In a powered leg brace the wearer's shin rests in two curved saddles, one below the knee and one above the ankle. One pad should suit both.

- Both saddles have an inside radius of 58 mm.
- The upper one is a smooth sheet, 50 mm high, that reaches 50° to either side of the middle. Two screw heads, 5.7 mm across, stand on its inner face at 45° to either side.
- The lower one has five ribs, 3.6 mm thick and 12 mm apart, and reaches 42° to either side.
- The upper pad takes up to 480 N in short pushes.
- The pads may take no more than 10 mm from the leg's room.
- They are worn over trousers, and get wet with sweat.

The yearly need is 80.

One curved strip fits both places because the saddles share their radius. It is cut from faced foam, 6 mm thick, and formed to 58 mm on its back.

The screw heads in the upper saddle set its length. They begin 42° from the middle, so the pad ends at 40° and leaves about 2 mm. That also keeps it within the lower saddle's 42°. Its height of 50 mm fills the upper saddle and rests on all five ribs of the lower one; the gaps of 8.4 mm between them are small for faced foam.

The face toward the shin is about 73 x 50 mm round its curve, and 67 x 50 mm straight across, which is what bears the push. At 480 N that is 0.14 MPa, which is firm. It is bearable only because the pushes are short, and comfort has to be tried on wearers. A thicker pad would take room from the leg, and a longer one would lie on the screws.

The part in CadQuery (millimetres):

```python
"""Shin pad."""

import math
import cadquery as cq

THIN_PAD_T = 6
SADDLE_R = 58
SHIN_PAD_H, SHIN_PAD_T, SHIN_PAD_HALF = 50, THIN_PAD_T, 40


def polar(r, degrees):
    return r * math.cos(math.radians(degrees)), r * math.sin(math.radians(degrees))


def shin_pad_section(inner, outer, half):
    return (
        cq.Workplane("XY")
        .moveTo(*polar(inner, -half))
        .lineTo(*polar(outer, -half))
        .threePointArc((outer, 0), polar(outer, half))
        .lineTo(*polar(inner, half))
        .threePointArc((inner, 0), polar(inner, -half))
        .close()
    )


cushion = shin_pad_section(SADDLE_R - SHIN_PAD_T, SADDLE_R, SHIN_PAD_HALF).extrude(SHIN_PAD_H / 2, both=True)

result = cushion
```
